Plaster dust rains down on a ceiling sanding robot. The hood over its blower is a folded sheet wrapped round three sides, open at the top and front. This part closes the top.

- The wrap is 2 mm sheet, 440 mm wide outside. It runs from y = 3 mm to y = 258 mm, with a 30 mm outside radius at both rear corners.
- The open front is closed by a fixed 3 mm plate at y = 0 to 3, whose top edge is level with the wrap's.
- The hood lifts straight up off that plate for service, and this part goes with it.
- People will put tools on it: allow 200 N in the middle.
- Hands hold it by its front edge.
- 100 a year.

A flat plate follows the wrap's outside, 440 mm wide with 30 mm rear corners, and is welded to it all along. At the front it runs on to y = 0, over the fixed plate's top edge. Dust falling from above then can't drop into the joint, the front edge rests on that plate, and the hood still lifts straight off.

I take 3 mm S235. Supported round its edges, it sinks about 0.4 mm under 200 N (0.016 × 200 N × 258² / 519,000 N mm). A 2 mm sheet would sink 1.4 mm and drum with the blower.

The two front corners get a 1 mm radius, so they don't catch hands. The long front edge between them would come off the laser square, and could cut the fingers that hold it: it is broken 0.5 mm, above and below, before the plate is welded on. That still leaves 2.5 mm of it resting on the fixed plate's 3 mm. Laser cutting gives the outline without tooling, and the hood is powder coated once it is welded.

The model, in FreeCAD:

```python
"""Hood top."""

import FreeCAD as App
import Part
from FreeCAD import Vector

SHEET = 2  # covers

TOWER_W = 440
TOWER_D = 258
TOWER_R = 28
TOWER_WALL = 3
TOWER_H = 1392
EDGE_BREAK = 0.5  # on the front edge, which hands hold


def upright_edges(shape, y):
    """The vertical edges of the plate at y."""
    middle = TOWER_H + TOWER_WALL / 2
    return [e for e in shape.Edges if abs(e.CenterOfMass.z - middle) < 0.01 and abs(e.CenterOfMass.y - y) < 0.01]


part = Part.makeBox(TOWER_W, TOWER_D, TOWER_WALL, Vector(0, 0, TOWER_H))
part = part.makeFillet(TOWER_R + SHEET, upright_edges(part, TOWER_D))
part = part.makeFillet(1, upright_edges(part, 0))

for z, way in ((TOWER_H, -1), (TOWER_H + TOWER_WALL, 1)):  # breaks the front edge below and above
    points = [
        Vector(0, -1, z + way),
        Vector(0, EDGE_BREAK + 1, z + way),
        Vector(0, -1, z - way * (EDGE_BREAK + 1)),
    ]
    profile = Part.Face(Part.makePolygon(points + points[:1]))
    part = part.cut(profile.extrude(Vector(TOWER_W, 0, 0)))

result = part.removeSplitter()
Part.show(result)
```
